- Design the end stop for six magnets in the rotor of a magnetic coupling. It also spaces the rotor's rear bearing.
- It sits in a 20.99 mm bore in ferritic stainless steel (10.4e-6 per K). The bore's floor is the datum: a land from 9.25 mm radius outward, cut by six keyways 6.1 mm wide that reach 10 mm.
- The magnets, 6 mm wide and 2.4 thick, end 0.1 mm before the floor. Their inner faces lie 7.6 mm from the axis, and neighbouring poles alternate.
- A liner tube, 15.1 mm outside, reaches 2.4 mm past the floor.
- The bearing, 21 mm outside, starts 3.4 mm past the floor. Only the outer 1 mm of its radius may be touched; its shield lies inside that.
- A hand-turned M3 locking screw pushes the rotor against the bearing with about 0.05 N m / (0.2 x 3 mm) = 83 N.
- 300 a year, in air, baked at 250 °C with the magnets in place.

With magnet ends only 0.1 mm away, a ring of magnetic steel would bridge the alternating poles and waste their flux. The keeper is therefore turned from 6061-T6 aluminium, which is non-magnetic and, under only 83 N, bears the bake.

- **Outside, 20.92 mm:** this leaves 0.07 mm in the bore. From 20 to 250 °C aluminium outgrows the steel by 20.92 x 230 x 13e-6 = 0.063 mm, so the ring still doesn't jam.
- **Bore, 15.2 mm:** it clears the liner by 0.05 mm all round and still covers the magnets' ends down to their inner faces.
- **Thickness, 3.4 mm:** it fills the space from floor to bearing, so the bearing is pressed in until it meets the ring.
- **Relief:** the bearing side is cut back 0.4 mm inside 19 mm diameter, so only a narrow rim touches the outer ring and the shield stays free. Allowing for the bearing's 0.3 mm chamfer, the rim sees 83 / (π x (10.2² - 9.5²)) = 1.9 MPa on average.

CAD program (build123d, mm):

```python
"""Magnet keeper. The outer magnets' end stop."""

from build123d import *

WIDE_PLAY = 0.08
ROTOR_REAR = (12, 21, 5)  # 6801
REAR_SEAT_Z = 70.5
MAGNET_Z = 47
MAGNET_L = 20
MAGNET_GAP = 0.05
END_GAP = 0.1
LINER_D = 15.1
OUTER_R = LINER_D / 2 + MAGNET_GAP
KEEPER_Z = MAGNET_Z + MAGNET_L + END_GAP
KEEPER_T = REAR_SEAT_Z - KEEPER_Z
RIM_W, RIM_H = 1, 0.4  # on the bearing, the keeper touches only the outer ring
UP = (Align.CENTER, Align.CENTER, Align.MIN)
CUT = Mode.SUBTRACT


def disc(d, start, end, mode=Mode.ADD):
    with Locations((0, 0, start)):
        Cylinder(d / 2, end - start, align=UP, mode=mode)


with BuildPart() as keeper:
    disc(ROTOR_REAR[1] - WIDE_PLAY, 0, KEEPER_T)
    Hole(OUTER_R)
    disc(ROTOR_REAR[1] - 2 * RIM_W, KEEPER_T - RIM_H, KEEPER_T, CUT)

result = keeper.part
```
